This is the foot of a welding arm that rides on a floor track; sizes are from its axis and underside. Below, it meets a pedestal with four M16 on a 250 mm square and 8 mm dowels at (−97, −130) and (97, 130); 209 up, it seats a reducer with a 160 spigot and nine M10 on a 132 circle, screwed from below, and a cable tube with a 60 spigot and four M5 on 74. A bush that keeps the lines off the metal is pressed from below into the same 60 bore of the base that takes this spigot. It also takes a connector panel 132 behind the axis (six M6 at ±69; 34, 111 and 188 up), a stop 200 up (M10 at −122, ±44; 10 mm dowels at −122, ±26) and, under the seat, a cable hanger on four M6, 50 by 44 apart, centred 66 out at 40°. Old grease must drain sideways from the seat, and lines pass through the middle; it bears 1,960 N m of tilt, and 100 are needed yearly.

So many faces round one hollow suit a casting. The base doesn't swing with the arm, so its weight costs the arm's joints nothing and burdens only the track's drive, and cast iron gives stiffness cheaply. At 100 a year a sand pattern pays.

It is a box open below, with walls of about 8 mm and a deck 17 mm thick under the reducer. The foot is about 284 mm square, which puts the M16 screws outside the walls, where a spanner reaches them. The tilt pulls two of them with 1,960 / 0.25 = 7.8 kN, or 3.9 kN each. When the arm points over a corner, one screw takes it alone, 0.354 m from its opposite: 1,960 / 0.354 = 5.5 kN.

Draft is 1.5° on foot and panel boss, and the outside corners where foot, box and boss meet are filleted by 5. Inside the hollow, the corner between walls and deck has a fillet of 5 too: if it were sharp, the iron would tear there as it cools, and cracks would start there under load. Underside and top carry 3 mm of stock for milling. The reducer sits in a recess 3 mm deep.

The back opens to 124 by 146 mm, so that hands and plugs get in behind the panel. Grease leaves through a 6 mm hole in the seat, which meets a cross drilling closed by an M10 plug.

The model, in CadQuery:

```python
"""Base."""

import math
import cadquery as cq

PITCH = {3: 0.5, 4: 0.7, 5: 0.8, 6: 1, 8: 1.25, 10: 1.5, 12: 1.75, 16: 2, 20: 2.5}
CLEAR = {3: 3.4, 4: 4.5, 5: 5.5, 6: 6.6, 8: 9, 10: 11, 12: 13.5, 16: 17.5}
LEAD_IN = 0.5
DRAFT = 1.5
STOCK = 3
BLEND = 5


def ring(circle, count, start=0, centre=(0, 0)):
    return [polar(circle / 2, start + 360 * k / count, centre) for k in range(count)]


def polar(radius, angle, centre=(0, 0)):
    return (centre[0] + radius * math.cos(math.radians(angle)), centre[1] + radius * math.sin(math.radians(angle)))


def grid(us, vs):
    return [(u, v) for u in us for v in vs]


def octagon(half, corner):
    a, b = half, half - corner
    return [(a, -b), (a, b), (b, a), (-b, a), (-a, b), (-a, -b), (-b, -a), (b, -a)]


BASE_FOOT, BASE_BOLTS, FOOT_TOP, BASE_TOP, DECK, J1_SEAT = 283, grid((-125, 125), (-125, 125)), 20, 212, 192, 209  # four M16 on a square of 250
BASE_ROWS, BASE_ROOM = [(18, 128, 84), (BASE_TOP + STOCK, 116, 96)], [(-STOCK, 121, 76), (DECK, 109, 88)]  # height, half width, corner radius
PANEL_X = -132
J1_CARRIER_CIRCLE, J1_CARRIER_COUNT = 132, 9
PANEL_SCREWS, J1_CARRIER_SCREWS, TUBE_SCREWS = grid((34, 111, 188), (-69, 69)), ring(J1_CARRIER_CIRCLE, J1_CARRIER_COUNT), ring(74, 4, 45)
BRIDGE_TURN = 360 / J1_CARRIER_COUNT
BRIDGE_SCREWS = grid((41, 91), (-22, 22))
BASE_TIE_SCREWS, BASE_PINS = [polar(v, BRIDGE_TURN + 90, polar(u, BRIDGE_TURN)) for u, v in BRIDGE_SCREWS], grid((-97, 97), (-130, 130))
J1_DRAIN = polar(37, 105)  # old grease leaves the J1 room at its floor, through the tube's flange and a drilling in the deck
J1_OUTLET = (J1_DRAIN[0], 114, (DECK + J1_SEAT) / 2)
J1_STOP_X = -137
J1_STOP_T = 25
J1_STOP_SEAT = 200
J1_STOP_SCREWS, J1_STOP_DOWELS = grid((-122,), (-44, 44)), grid((-122,), (-26, 26))  # the dowels take the shear


def rounded(width, height, radius):
    return cq.Sketch().rect(width, height).vertices().fillet(radius)


def tower(rows):
    """A loft through rounded squares of (height, half width, corner radius)."""
    sections = [rounded(2 * half, 2 * half, r).moved(cq.Location(cq.Vector(0, 0, z))) for z, half, r in rows]
    return cq.Workplane("XY").placeSketch(*sections).loft()


def hole_form(core, deep, d=None, depth=0):
    """The room that a drilled hole takes under z = 0, widened to d down to depth."""
    section = [(0, 0), (0, -deep - 0.3 * core), (core / 2, -deep)]
    if d:
        section += [(core / 2, -depth), (d / 2, -depth)]
    section.append(((d or core) / 2, 0))
    return cq.Workplane("XZ").polyline(section).close().revolve(360, (0, 0, 0), (0, 1, 0)).val()


def tapped(d, depth):
    return hole_form(round(d - PITCH[d] + 0.001, 1), depth + 2 * PITCH[d], d, depth)


def reamed(d, depth):
    return hole_form(round(d - 0.2, 1), depth + 1, d, depth)


def holes(plane, origin, spots, form):
    return cq.Workplane(plane, origin=origin).pushPoints(spots).eachpoint(lambda loc: form.moved(loc), True)


def rods(start, end, d, spots):
    return cq.Workplane("XY", origin=(0, 0, start)).pushPoints(spots).circle(d / 2).extrude(end - start)


def base_casting():
    room = tower(BASE_ROOM).faces(">Z").edges().fillet(BLEND)  # between walls and deck

    corners = octagon(BASE_FOOT / 2 + 0.5, 6)
    foot = cq.Sketch().polygon(corners + corners[:1]).vertices().fillet(4)
    base = (
        cq.Workplane("XY", origin=(0, 0, -STOCK))
        .placeSketch(foot)
        .extrude(FOOT_TOP + 2 + STOCK, taper=DRAFT)
        .union(tower(BASE_ROWS))
    )
    # where the walls meet the foot
    base = base.edges(cq.selectors.BoxSelector((-130, -130, 21), (130, 130, 23))).fillet(BLEND)

    back = PANEL_X - 7
    panel = (
        cq.Workplane("XY", origin=((back - 60) / 2, 0, 18))
        .placeSketch(rounded(-60 - back, 172, 10))
        .extrude(BASE_TOP + STOCK - 18, taper=DRAFT)
    )
    base = base.union(panel)
    # where the panel's pad meets the foot, and where it meets the walls
    at_foot = cq.selectors.BoxSelector((-140, -87, 21), (-110, 87, 28))
    at_walls = cq.selectors.BoxSelector((-120, -87, 28), (-90, 87, 214))
    base = base.edges(at_foot + at_walls).fillet(BLEND)

    opening = cq.Workplane("YZ", origin=(-145, 0, 105)).placeSketch(rounded(116, 138, 12)).extrude(55)
    return base.cut(room).cut(rods(DECK - 1, BASE_TOP + STOCK, 52, [(0, 0)])).cut(opening)


piece = base_casting()

# foot and top faces
piece = piece.cut(cq.Workplane("XY", origin=(0, 0, -STOCK - 0.5)).box(292, 292, STOCK + 0.5, centered=(True, True, False)))
piece = piece.cut(cq.Workplane("XY", origin=(-10, 0, BASE_TOP)).box(260, 240, STOCK + 0.5, centered=(True, True, False)))

# foot bolts and pins
piece = piece.cut(rods(0, 24, 18, BASE_BOLTS))
piece = piece.cut(rods(FOOT_TOP, FOOT_TOP + 3, 32, BASE_BOLTS))
piece = piece.cut(rods(0, 24, 8, BASE_PINS))

# J1 seats, with their lead-ins
seats = (
    cq.Workplane("XZ")
    .polyline([
        (0, J1_SEAT - 19),
        (30, J1_SEAT - 19),
        (30, J1_SEAT - LEAD_IN),
        (30 + LEAD_IN, J1_SEAT),
        (80, J1_SEAT),
        (80, BASE_TOP - LEAD_IN),
        (80 + LEAD_IN, BASE_TOP),
        (0, BASE_TOP),
    ])
    .close()
    .revolve(360, (0, 0, 0), (0, 1, 0))
)
piece = piece.cut(seats)

# screws in the deck
piece = piece.cut(rods(DECK - 1, DECK + 2, 20, J1_CARRIER_SCREWS))
piece = piece.cut(rods(J1_SEAT - 18, J1_SEAT, CLEAR[10], J1_CARRIER_SCREWS))
piece = piece.cut(holes("YX", (0, 0, DECK), [(y, x) for x, y in BASE_TIE_SCREWS], tapped(6, 11.5)))
piece = piece.cut(holes("XY", (0, 0, J1_SEAT), TUBE_SCREWS, tapped(5, 10)))

# J1 stop
stop_end = J1_STOP_X + J1_STOP_T + 0.5
stop_seat = (
    cq.Workplane("XY", origin=(-150, 0, J1_STOP_SEAT))
    .box(stop_end + 150, 136, BASE_TOP - J1_STOP_SEAT + 0.5, centered=(False, True, False))
    .edges("|Z and >X")
    .fillet(11)
)
piece = piece.cut(stop_seat)
piece = piece.cut(holes("XY", (0, 0, J1_STOP_SEAT), J1_STOP_SCREWS, tapped(10, 25)))
piece = piece.cut(holes("XY", (0, 0, J1_STOP_SEAT), J1_STOP_DOWELS, reamed(10, 14)))

# panel
piece = piece.cut(cq.Workplane("XY", origin=(PANEL_X - 8.5, 0, 24)).box(8.5, 180, 192, centered=(False, True, False)))
piece = piece.cut(cq.Workplane("YZ", origin=(PANEL_X, 0, 105)).placeSketch(rounded(124, 146, 11)).extrude(32))
piece = piece.cut(holes("ZY", (PANEL_X, 0, 0), PANEL_SCREWS, tapped(6, 12)))

# grease drain and its outlet
piece = piece.cut(holes("XY", (0, 0, J1_SEAT), [J1_DRAIN], hole_form(6, J1_SEAT - J1_OUTLET[2])))
piece = piece.cut(cq.Workplane("ZX", origin=J1_OUTLET).circle(9).extrude(5))
piece = piece.cut(holes("ZX", J1_OUTLET, [(0, 0)], hole_form(8.5, J1_OUTLET[1] - J1_DRAIN[1], 10, 10)))

result = piece
```
